Users change the coin cell of a height gauge by hand, through a cover that slides in from the right. Sideways sizes are from the cell's axis. Heights are from the floor of the cover's groove, 1.5 mm below the housing's front.

- Groove: at its floor 19.7 mm wide at the left end, widening evenly to 20.1 mm at the right, with sides leaning in at 60 degrees. It runs from 9.8 mm left to the housing's side, 12.4 mm right.
- A channel 9 mm wide and at least 1.9 mm deep runs along the middle of the groove's floor, open at the housing's side. Beyond the groove's left end it continues as a passage under the housing's wall to 22.8 mm left, free below.
- A barb hangs 0.7 mm down into that passage, 3.2 mm wide, from 18.8 to 20.6 mm left.
- The cell is 16 mm across; its top is at -1.3 mm. Springs push it up with about 1.5 N, and the cover must hold it.
- No tools, no loose screws, flush front.
- 2,000 a year, in a mould without side cores.

The barb and passage invite a springy tongue, so cover and latch become one ABS moulding. The plate is 1.5 mm thick and 19.5 mm wide at its inner face, widening with the groove to 20.0 mm at the right, with 60 degree edges that keep it in the groove and flush with the front.

A tongue 8 mm wide and 1.3 mm thick runs 12.5 mm past the plate's end. Its 2.5 x 4 mm eye takes the barb. To pass, it bends by 0.7 mm over about 11 mm, a strain of 1.5 x 1.3 x 0.7 / 11² = 1.1%, which ABS bears for a moment. The tip is chamfered to find its way in.

Under the plate the tongue carries on as two rails 1.2 mm wide. They are as deep as the 1.3 mm above the cell, so they hold it down.

At the right a lip 15.5 mm wide hangs 4 mm down outside the housing, for the thumb to pull. All of it opens up and down, so a plain two-part mould will do.

The model, in CadQuery:

```python
"""Battery cover. z = 0 is its inner face; x = 0 is the housing's middle, 15.2 mm left of the cell's axis."""

import math

import cadquery as cq

CASE_W = 56
CASE_H = 102
WALL = 2
DRAFT = 1
RIB = 1.2
CELL_D = 16
LID_X, LID_W, LID_T, DOVETAIL = 5.5, 19.5, 1.5, 60
LATCH_L, LATCH_W, LATCH_T, EYE_X, EYE_L, EYE_W, BARB_H = 12.5, 8, 1.3, -5.5, 2.5, 4, 0.7
TIP_LEAD = 0.4

lid_l = CASE_W / 2 + LID_T - LID_X
flare = lid_l * math.tan(math.radians(0.5)) / math.sin(math.radians(DOVETAIL))
inner = LID_W / 2
outer = inner - LID_T / math.tan(math.radians(DOVETAIL))

cover = (
    cq.Workplane("YZ", origin=(LID_X, 0, 0))
    .polyline([(-inner, 0), (inner, 0), (outer, LID_T), (-outer, LID_T)])
    .close()
    .workplane(offset=lid_l)
    .polyline([(-inner - flare, 0), (inner + flare, 0), (outer + flare, LID_T), (-outer - flare, LID_T)])
    .close()
    .loft(ruled=True)
)

# thumb grip
grip = (
    cq.Workplane("XY")
    .moveTo((CASE_W + LID_T) / 2, 0)
    .rect(LID_T, LID_W - 4)
    .extrude(-4, taper=DRAFT)
)
cover = cover.union(grip).edges(">Z").edges(">X").fillet(1.2)

# a springy latch, whose eye takes the housing's barb, runs on as two rails that hold the cell down
latch = (
    cq.Workplane("XY")
    .moveTo(LID_X - LATCH_L, 0)
    .rect(LATCH_L + CELL_D, LATCH_W, centered=(False, True))
    .moveTo(EYE_X, 0)
    .rect(EYE_L, EYE_W, centered=(False, True))
    .extrude(-LATCH_T)
)
rail_gap = (
    cq.Workplane("XY")
    .moveTo(LID_X + WALL, 0)
    .rect(CELL_D, LATCH_W - 2 * RIB, centered=(False, True))
    .extrude(-LATCH_T)
)
cover = cover.union(latch.cut(rail_gap))
cover = cover.edges("<X").edges("<Z").chamfer(BARB_H)
cover = cover.edges("<X").edges(">Z").chamfer(TIP_LEAD)

result = cover
```
